Four batteries, 132 kg in all, stand in a row on a tray under a feed wagon. This part holds them down.

Datum: the middle of the row, on the batteries' tops.

- Each battery is 244 mm long and 190 mm wide; the row is 994 mm long.
- An M8 tie rod rises from the tray at each end, 518 mm from the middle, on the row's centre line.
- Poles, 18 mm thick and live, stand 60 mm to one side of the centre line. Valve caps, 30 mm across, stand 50 mm to the other.
- Foam pads in the gaps between the batteries must not climb out.
- The wagon brakes at about 1 m/s².
- The batteries must be free once two nuts are off. 60 a year.

Braking pushes the whole row with only about 130 N, so the strap's main work is to keep four tops level and the pads in their gaps. One straight bar over the centre line does both.

It is 40 mm wide. That leaves 15 mm to the valve caps and 31 mm to the live poles, which matters because the bar is steel and would short them. The gap helps only while the bar is bolted down: lay a rubber mat over the poles before it is lifted off or put back.

It is 1,064 mm long, 14 mm beyond each rod, with 9 mm holes for M8. The rods stand 21 mm outside the row, so any pull in them presses the bar on the outer edges of the end batteries and bows it up between. At 6 mm thick, each 100 N in the rods lifts its middle by 1.7 mm, off the inner batteries and pads, and 2.7 kN, which an M8 nut reaches at about 4 Nm, bends it for good. So the nuts are run down until they just touch the bar, and no further. They must be lock nuts with nylon inserts, which stay put without tension.

Plain S235 will do, lasered with its holes and painted. It has no bends, and fits either way round.

The model, in build123d:

```python
"""Battery strap."""

from build123d import *

TIE_X = 518
STRAP_T = 6
CLEAR = {3: 3.2, 4: 4.5, 5: 5.5, 6: 6.6, 8: 9, 10: 11, 12: 13.5, 16: 17.5, 20: 21}
THROUGH = 3000
CENTRE = [(0, 0)]
CUT = Mode.SUBTRACT


def pair(x, y=0):
    return [(-x, y), (x, y)]


def pad(sketch, z0, z1, plane=Plane.XY, mode=Mode.ADD):
    """Extrudes a sketch from z0 to z1 over a plane."""
    extrude(plane.offset(z0) * sketch, z1 - z0, dir=plane.z_dir, mode=mode)


def block(w, h, z0, z1, at=CENTRE, r=0, plane=Plane.XY, mode=Mode.ADD):
    with BuildSketch() as face:
        with Locations(*at):
            RectangleRounded(w, h, r) if r else Rectangle(w, h)
    pad(face.sketch, z0, z1, plane, mode)


def boss(d, z0, z1, at=CENTRE, plane=Plane.XY, mode=Mode.ADD):
    with BuildSketch() as face:
        with Locations(*at):
            Circle(d / 2)
    pad(face.sketch, z0, z1, plane, mode)


def holes(d, at=CENTRE, z0=-THROUGH, z1=THROUGH, plane=Plane.XY):
    boss(d, z0, z1, at, plane, CUT)


with BuildPart() as piece:
    block(2 * TIE_X + 28, 40, 0, STRAP_T)
    holes(CLEAR[8], pair(TIE_X))

result = piece.part
```
